- Holds two propeller blades down on their hub.
- Datum: the rotor's axis. The hub's boss, 54 mm across, and both blade roots end at one level, and the piece lies on them.
- The roots are 38 mm wide and run outward from the boss along x.
- An M10 cap screw (head 16 mm) passes each root at x = ±48 mm and is tightened to 35 kN.
- Four M6 screws on a 20 mm radius, on the diagonals, go down through the boss.
- Each blade pulls outward with about 12 kN at 2,700 rpm and lifts with 480 N, centred about 0.55 m out.
- It turns, so it must be balanced. Rain and grit, -20 to 50 °C.
- 320 a year.

Pressure under the M10 heads picks the alloy. The ring under a head measures 99 mm², so 35 kN presses with 35,000 / 99 = 354 MPa. That would mark 6061; 7075-T6 holds it.

Both M10 holes have a chamfer of 0.6 mm at 45°. The fillet under an M10 head can be 11.2 mm across and the hole is 10.2 mm, so on a sharp edge the head would ride on its fillet, and the bolt would lose tension as the edge gives way. The chamfer opens the hole to 11.4 mm, and takes the ring under the head from 119 to 99 mm². Both faces have it, so the plate fits either way up.

The plate is 8 mm thick: a disc of 84 mm with an ear 40 mm wide over each root. Each ear ends 20 mm beyond its bolt. That distance keeps the joint shut: lift bends a root with 480 × 0.50 = 240 N m, and the bolt resists opening with 35 kN × 20 mm = 700 N m.

The outward pull is shared with the hub below. The plate's half, 6 kN, gives 6,000 / (10 × 6.8) = 88 MPa at the bolt hole, between its chamfers, if friction should fail.

I mill the outline from plate, with 9 mm fillets where the ears join the disc. A laser would leave a melted edge, a poor start for a piece loaded at every turn. Both halves are alike, so it balances by shape.

The part in build123d (millimetres):

```python
"""Clamp plate."""

import math
from build123d import *

CLEAR = {3: 3.4, 4: 4.5, 5: 5.5, 6: 6.6, 8: 8.4, 10: 10.2, 12: 13}
PROP_SCREW_R, BLADE_BOLT_R = 20, 48
EAR_W = 40
CLAMP_D = 84
CLAMP_T = 8
BOLT_CHAMFER = 0.6  # clears the fillet under an M10 head, up to 11.2 across
CUT = Mode.SUBTRACT


def polar(r, angle):
    return r * math.cos(math.radians(angle)), r * math.sin(math.radians(angle))


def square(r):
    """Four places on a circle, on the diagonals."""
    return [polar(r, 45 + 90 * k) for k in range(4)]


BLADE_BOLTS = [(BLADE_BOLT_R, 0), (-BLADE_BOLT_R, 0)]


def yoke(d):
    """A disc with an ear for each blade."""
    with BuildSketch() as outline:
        Circle(d / 2)
        SlotCenterToCenter(2 * BLADE_BOLT_R, EAR_W)
        fillet(outline.vertices().filter_by(lambda v: 1 < abs(v.Y) and abs(v.X) < BLADE_BOLT_R - 1), 9)
    return outline.sketch_local


with BuildPart() as plate:
    with BuildSketch():
        add(yoke(CLAMP_D))
        Circle(8, mode=CUT)
        with Locations(*square(PROP_SCREW_R)):
            Circle(CLEAR[6] / 2, mode=CUT)
        with Locations(*BLADE_BOLTS):
            Circle(CLEAR[10] / 2, mode=CUT)
    extrude(amount=CLAMP_T)
    # on both faces, so that the plate fits either way up
    chamfer(plate.edges().filter_by(GeomType.CIRCLE).filter_by(lambda e: abs(e.radius - CLEAR[10] / 2) < 0.01), BOLT_CHAMFER)

result = plate.part
```
